This piece turns with a robot's turret and ends its swing by striking a fixed steel post, just beyond 170° each way from the position opposite that post. Radii are from the turning axis and heights from the turret's lower face: the post is 20 mm wide, spans radii 114 to 138 mm and ends 5 mm below the face, while a gearbox of 111 mm radius fills the space inside. In the aluminium turret is a pocket 12 mm deep and 60.1 mm wide, open outwards, with its inner wall at 109.5 mm and 5.5 mm corners, and two M8 threads at radius 127.5 mm, 20 mm to each side. The drive can push with 1,225 N m; 1,500 pieces a year.

At contact the lever is about 115 mm, so 1,225 N m becomes 10.7 kN. Two M8 screws shouldn't take that in shear. The foot, 60 × 25 × 15 mm, therefore fills the pocket's width, and its end bears on 25 × 12 mm of aluminium at about 36 MPa. The screws hold it up and keep it from tipping: the blow lands 16.5 mm below the middle of the pocket's wall, which pulls on the far screw with about 3.5 kN.

The nose hangs 13 mm below the foot and overlaps the post by 11 mm in height. It is 16 mm wide, which puts contact at 171°; a 20 mm nose would touch at 170° and leave no margin. Bending at its root is about 75 MPa, low for C45, so the dog outlasts the post.

The inner face is at 115 mm, 4 mm clear of the gearbox and outside the pocket's corner radii. Counterbores sink the heads. It is milled from flat bar and blackened.

CAD program (CadQuery, mm):

```python
"""J1 stop dog. Its foot is let into the turret, whose pocket takes the blow.

The z axis is the turret's turning axis, upward; the turret's lower face lies at z = 275, and the dog on the -x side.
"""

import cadquery as cq

CLEAR = {3: 3.4, 4: 4.5, 5: 5.5, 6: 6.6, 8: 9, 10: 11, 12: 13.5, 16: 18, 20: 22}

DOG_X, DOG_W, DOG_L, DOG_Z, DOG_SCREW_SEAT = (-140, -115), 16, 60, (259, 272, 287), 280.5  # nose end, foot, pocket floor
DOG_SCREWS = [(sum(DOG_X) / 2, s * 20) for s in (-1, 1)]

nose = (
    cq.Workplane("XY", origin=(sum(DOG_X) / 2, 0, DOG_Z[0]))
    .rect(DOG_X[1] - DOG_X[0], DOG_W)
    .extrude(DOG_Z[1] - DOG_Z[0])
)

dog = (
    cq.Workplane("XY", origin=(sum(DOG_X) / 2, 0, DOG_Z[1]))
    .rect(DOG_X[1] - DOG_X[0], DOG_L)
    .extrude(DOG_Z[2] - DOG_Z[1])
    # counterbores and screw holes, from below
    .faces("<Z")
    .workplane(origin=(0, 0, 0))
    .pushPoints(DOG_SCREWS)
    .cboreHole(CLEAR[8], 14, DOG_SCREW_SEAT - DOG_Z[1])
    .union(nose)
)

result = dog
```
